Laboratories trim this fixed-volume pipette by turning a nut, whose lower face sets where the dose ends. Heights count from that face at its middle setting.

- Each millimetre is worth 12.57 µL. The trim must reach at least ±10 µL, in steps of at most 0.6 µL, and end at firm stops.
- The fixed guide has an M14 × 0.75 thread from −2 to 6.5 mm, and a Ø14.2 mm counterbore above it, up to 13 mm.
- A fixed key, from 7.5 to 8.7 mm, reaches to 6.4 mm from the axis on one side.
- A lock ring with 20 clicks a turn turns the nut. It stays at 13 to 25 mm while the nut rises and falls. Its bore is Ø13.2 mm, with four keyways, 2 mm wide, to Ø14.6 mm, open from below up to 23.5 mm.
- A spring of Ø14 mm inside stands on that ring.
- The plunger's Ø10.2 mm stem slides through the nut and needs guiding.
- A sprung seat, Ø12.4 mm, presses up on the lower face with up to 10.5 N.
- 121 °C in the autoclave; 20,000 a year.

With the guide's thread, one turn moves the stop 0.75 mm, or 9.4 µL. Twenty clicks make that 0.47 µL a step, inside the 0.6 allowed.

**End stops.** A neck of Ø12.6 mm, 3.45 mm long, passes the 1.2 mm key. That leaves 1.125 mm each way, which is 1.5 turns or 14 µL. The shoulders at both ends of the neck overlap the key by 0.6 mm.

**Drive.** Four splines, 5 mm long, slide in the lock ring's keyways, so the ring can stay on its clicks while the nut moves.

**Bore.** It guides the stem with 0.15 mm a side at the top and widens to Ø11.0 mm at the bottom, so that its core draws downward. The lower face still overlaps the seat by 0.7 mm a side. The nut is 29 mm long, which gives the stem a long guide; its upper end also centres the spring on the ring.

PPS-GF40 is stiff and keeps the stop's height through the autoclave. A split injection mould forms thread, neck and splines together, without machining.

CAD program (FreeCAD, mm):

```python
"""Calibration nut. Its lower face sets the first stop, and its bore guides the stem."""

import FreeCAD as App
import Part
from FreeCAD import Vector

DRAFT = 0.009  # half a degree, on cores and walls
PLAY = 0.1  # a side, between mouldings
STEM_R = 5.1
STOP_Z = 175.5
STOP_T = 1.2
STOP_Y = 6.4
NUT_Z, NUT_L, NUT_R, NUT_BORE_R, NUT_SHANK_R = 168, 29, 7, STEM_R + 0.15, 6.5
NUT_PITCH, NUT_TURNS = 0.75, 1.5  # M14 x 0.75: 9.4 µL a turn, 14 µL each way
NUT_RISE = NUT_TURNS * NUT_PITCH
NUT_THREAD_L = STOP_Z - NUT_RISE - NUT_Z
SPLINES, SPLINE_W, SPLINE_R, SPLINE_Z, SPLINE_L = 4, 1.6, 7.1, 184, 5


def outline(*corners):
    """A closed face in the XZ plane through corners (x, z)."""
    points = [Vector(x, 0, z) for x, z in corners]
    return Part.Face(Part.makePolygon(points + points[:1]))


neck_top = NUT_THREAD_L + STOP_T + 2 * NUT_RISE
nut = outline((NUT_BORE_R + DRAFT * NUT_L, 0), (NUT_R, 0), (NUT_R, NUT_THREAD_L), (STOP_Y - PLAY, NUT_THREAD_L), (STOP_Y - PLAY, neck_top),  # neck for the stop key
              (NUT_R, neck_top), (NUT_R, neck_top + 1.5), (NUT_SHANK_R, neck_top + 1.5), (NUT_SHANK_R, NUT_L), (NUT_BORE_R, NUT_L))
nut = nut.revolve(Vector(0, 0, 0), Vector(0, 0, 1), 360)
top_rim = [e for e in nut.Edges if e.BoundBox.ZMin > NUT_L - 0.01 and e.BoundBox.XMax > NUT_SHANK_R - 0.01]
nut = nut.makeFillet(0.3, top_rim)

spline = Part.makeBox(1.2, SPLINE_W, SPLINE_L, Vector(SPLINE_R - 1.2, -SPLINE_W / 2, SPLINE_Z - NUT_Z))
splines = [spline.rotated(Vector(0, 0, 0), Vector(0, 0, 1), i * 360 / SPLINES) for i in range(SPLINES)]

result = nut.multiFuse(splines).removeSplitter()
Part.show(result)
```
